Design the control surface for the left wing of a 2.3 m flying wing. There's no tail, so this surface and its twin steer everything.

In plan (x outboard from the centreline, y aft from the nose) the hinge line runs from (298, 542) to (661, 626), 1.5 mm under the wing's upper face. The trailing edge runs from (298, 614) to (661, 710) and is 4 mm thick. At the hinge the wing is 12.5 mm thick inboard and 14.7 outboard. The surface swings 25° up and down.

Along the hinge line, measured from x = 407, it carries:
- three nylon hinges at -85, 60 and 225 mm, each leaf 16 x 16 x 1, with a 3 mm knuckle on the line
- a 2 mm lever plate at 0, reaching 26 mm aft and right through
- a 6 mm torque tube, 12 mm behind the hinge and 3.6 mm below it, from -100 to 255

The tube and lever bring up to 1.6 N m. Keep it light, since mass here invites flutter. Rain and sun. Two hundred a year.

Lightness matters most, and the tube already carries the torque, so the body only has to hold the wing's shape. Bead foam from a two-part mould does that, and its 4 mm trailing edge is as thin as the beads will fill.

The hinge lies near the upper face, so the gap on top hardly changes as the surface moves. Below it the front face slopes back by 27°. At the full 25° of downward throw that leaves 2° before this face stands upright, so its lower edge stays clear of the wing. The front stands 0.8 mm behind the hinge line, and each end stops 1 mm short of the line's end.

The pockets for the hinge leaves and the groove for the tube are all open upward, and the lever's slot goes right through. The mould's two halves can therefore form everything without side cores, and the fitter lays tube and hinges in from above and glues them. The tube's groove runs almost the full length, so torque enters the foam gradually.

With the wing's plain lower face, the foam under this groove would be too thin for the beads: 3.3 mm at the inboard end, 0.7 short of the 4 they need, and it would reach 4 mm only near the lever. So the lower face swells by 0.8 mm under the groove's inboard end, which leaves 4.1 mm there, and the swell fades out at the middle hinge. The price is a small step under the hinge gap: at the inboard end the surface stands 0.9 mm below the wing.

The part in FreeCAD (millimetres):

```python
"""Left elevon."""

import math

import FreeCAD as App
import Part
from FreeCAD import Vector

UP, DOWN = 1, -1
BOND = 0.1  # glue line
PLY = 3
ROOT_X, FIN_X = 190, 704
ROOT_FRONT, ROOT_REAR = 162, 585
UPPER_WEIGHTS = (0.18, 0.23, 0.06, 0)  # fullness of the upper face from nose to tail
LOWER_WEIGHTS = (0.12, 0.05, 0.13, 0.09)
WING_EDGE = 4  # trailing edge, the thinnest that bead foam fills
INNER_PLAN = [(ROOT_X, ROOT_FRONT, ROOT_REAR, 0, 0), (FIN_X, 391, 721, 1, 4)]
FIN_T = 4
ELEVON_IN, ELEVON_OUT = (298, 542), (661, 626)  # ends of the hinge line
ELEVON_BEVEL = 27
HINGE_GAP = 0.8
END_GAP = 2
HINGE_SUNK = 1.5
HORN_X = 407
HORN_T = 2
HORN_FOOT = 26
HINGE_STATIONS = (-85, 60, 225)  # along the hinge line from the horn
LEAF_W = 16
LEAF_L = 16
LEAF_T = 1
KNUCKLE_D = 3
TORQUE_FROM = -100
TORQUE_L = 355
TORQUE_Y = 12
TORQUE_D = 6
TORQUE_Z = -(LEAF_T + TORQUE_D) / 2 - BOND
SWELL, SWELL_FROM, SWELL_TO = 0.8, 306, 465  # of the lower face: its depth under the groove's inboard end, x there, and x at the middle hinge, where it ends


def spread(first, last, count):
    return [first + (last - first) * k / (count - 1) for k in range(count)]


def curve(points):
    spline = Part.BSplineCurve()
    spline.interpolate(Points=points, Parameters=[float(k) for k in range(len(points))])
    return spline.toShape()


def aerofoil(share, side):
    """Height of one face over the chord line, in chords."""
    weights = UPPER_WEIGHTS if side == UP else LOWER_WEIGHTS
    return math.sqrt(share) * (1 - share) * sum(w * math.comb(3, i) * share**i * (1 - share) ** (3 - i) for i, w in enumerate(weights))


def inner_plan(x):
    root, fin = INNER_PLAN
    share = (x - root[0]) / (fin[0] - root[0])
    return [a + share * (b - a) for a, b in zip(root[1:], fin[1:])]


def wing_point(x, share, side):
    front, rear, z_front, z_rear = inner_plan(x)
    height = (rear - front) * aerofoil(share, side) + share * WING_EDGE / 2
    return Vector(x, front + share * (rear - front), z_front + share * (z_rear - z_front) + side * height)


def wing_z(x, y, side):
    front, rear = inner_plan(x)[:2]
    return wing_point(x, (y - front) / (rear - front), side).z


def wing_line(x, side):
    return [wing_point(x, u * u, side) for u in spread(0, 1, 17)]


def elevon_section(x):
    """The wing's section, but its lower face swells to leave the beads room under the torque tube's groove."""
    swell = SWELL * max(SWELL_TO - x, 0) / (SWELL_TO - SWELL_FROM)
    upper = wing_line(x, UP)
    # The factor of swell is about 1 under the groove, and 0 at the nose and the trailing edge
    lower = [p - Vector(0, 0, swell * 11 * u**6 * (1 - u * u)) for u, p in zip(spread(0, 1, 17), wing_line(x, DOWN))]
    return Part.Wire([curve(upper), Part.LineSegment(upper[-1], lower[-1]).toShape(), curve(lower[::-1])])


hinge_in, hinge_out = (Vector(x, y, wing_z(x, y, UP) - HINGE_SUNK) for x, y in (ELEVON_IN, ELEVON_OUT))
hinge_way = (hinge_out - hinge_in).normalize()
hinge_aft = Vector(0, 0, 1).cross(hinge_way).normalize()
HINGE = App.Placement(
    hinge_in + hinge_way * ((HORN_X - hinge_in.x) / hinge_way.x),
    App.Rotation(hinge_way, hinge_aft, hinge_way.cross(hinge_aft), "XZY"),
)


def on_hinge(shape):
    return shape.transformed(HINGE.toMatrix())


def elevon_body():
    return Part.makeLoft([elevon_section(x) for x in (ROOT_X + PLY, SWELL_TO, FIN_X - FIN_T / 2)], True, True)


def hinge_seats():
    seats = []
    width = LEAF_W + 0.6
    for x in HINGE_STATIONS:
        length = 2 * LEAF_L + 0.6
        leaf = Part.makeBox(width, length, 10, Vector(x - width / 2, -length / 2, -LEAF_T / 2))
        length = KNUCKLE_D + 1
        knuckle = Part.makeBox(width, length, 10, Vector(x - width / 2, -length / 2, -KNUCKLE_D / 2 - 0.5))
        seats.append(on_hinge(leaf.fuse(knuckle).removeSplitter()))
    return seats


def behind_hinge(front, inset):
    """The room aft of a line (y, z about the hinge), between the elevon's ends."""
    outline = [*front, (140, front[-1][1]), (140, front[0][1]), front[0]]
    profile = Part.Face(Part.makePolygon([Vector(-400, y, z) for y, z in outline]))
    room = on_hinge(profile.extrude(Vector(800, 0, 0)))
    ends = Part.makeBox(ELEVON_OUT[0] - ELEVON_IN[0] - 2 * inset, 400, 120, Vector(ELEVON_IN[0] + inset, 400, -60))
    return room.common(ends)


def bevel_y(z):
    return HINGE_GAP - z * math.tan(math.radians(ELEVON_BEVEL))


def elevon_room():
    return behind_hinge([(HINGE_GAP, 30), (HINGE_GAP, 0), (bevel_y(-30), -30)], END_GAP / 2)


def torque_groove():
    x = TORQUE_FROM - 1
    radius = TORQUE_D / 2 + BOND
    top = TORQUE_Z + 2 * TORQUE_D
    front_top = Vector(x, TORQUE_Y - radius, top)
    front = Vector(x, TORQUE_Y - radius, TORQUE_Z)
    bottom = Vector(x, TORQUE_Y, TORQUE_Z - radius)
    rear = Vector(x, TORQUE_Y + radius, TORQUE_Z)
    rear_top = Vector(x, TORQUE_Y + radius, top)
    profile = Part.Wire([
        Part.LineSegment(front_top, front).toShape(),
        Part.Arc(front, bottom, rear).toShape(),
        Part.LineSegment(rear, rear_top).toShape(),
        Part.LineSegment(rear_top, front_top).toShape(),
    ])
    return on_hinge(Part.Face(profile).extrude(Vector(TORQUE_L + 2, 0, 0)))


def horn_slot():
    width, length = HORN_T + 2 * BOND, 2 * (HORN_FOOT + BOND)
    return on_hinge(Part.makeBox(width, length, 60, Vector(-width / 2, -length / 2, -30)))


def make_left_elevon():
    elevon = elevon_body().common(elevon_room())
    for room in (*hinge_seats(), torque_groove(), horn_slot()):
        elevon = elevon.cut(room)
    return elevon


result = make_left_elevon()
Part.show(result)
```
